- Lets the corner of an underwater crawler roll along a pool wall without scratching it.
- Turns on an upright steel sleeve of 10 mm diameter, the datum axis.
- Sits in a fork with a 21 mm gap. The fork's cheeks reach 12.5 mm from the axis.
- Behind the roller, 24.5 mm from the axis, the fork ends at the open end of a square tube, 21 mm wide and high inside.
- The crawler's flank beside it stands 21.5 mm outside the axis; the roller has to touch first.
- Worst push: the drive's full 400 N against a wall, on one corner.
- Turns slowly and seldom, always wet, with grit and no grease.
- 160 a year.

Unlubricated running in water points to a plastic that slides on steel and hardly swells. Acetal does both and is softer than tiles, so the roller is its own bearing and needs no bush.

The flank sets the diameter. At 50 mm the roller stands 25 mm out from its axis, 3.5 mm beyond the flank and well past the fork. Behind, it dips 0.5 mm into the tube's open end and clears the tube's side walls by 1.7 mm. It is 20 mm high, which leaves 0.5 mm to each cheek for grit to wash out. The bore is 10.2 mm, a loose fit on the sleeve.

400 N over 10 x 20 mm is 2 MPa, a light load for acetal. Both rims have a 5 mm radius, so that a tilted roller does not dig into a joint. At this number it is simply turned from rod.

The part in build123d (millimetres):

```python
"""Corner roller."""

from build123d import *

ROLLER_D, ROLLER_HIGH, ROLLER_BORE = 50, 20, 10.2


def outline(*corners, plane=Plane.XY):
    """A sketch through corners (u, v); "C1" or "R5" after a corner chamfers or rounds it."""
    with BuildSketch(plane) as sketch:
        Polygon(*[corner[:2] for corner in corners], align=None)
        for u, v, *edge in corners:
            if edge:
                (chamfer if edge[0][0] == "C" else fillet)(sketch.vertices().sort_by_distance((u, v, 0))[0], float(edge[0][1:]))
    return sketch.sketch


def half_section(*corners):
    """Half the section of a round piece, through corners (diameter, z)."""
    return outline(*[(d / 2, *rest) for d, *rest in corners], plane=Plane.XZ)


with BuildPart() as part:
    h = ROLLER_HIGH / 2
    revolve(half_section((ROLLER_BORE, -h), (ROLLER_D, -h, "R5"), (ROLLER_D, h, "R5"), (ROLLER_BORE, h)), Axis.Z)

result = part.part
```
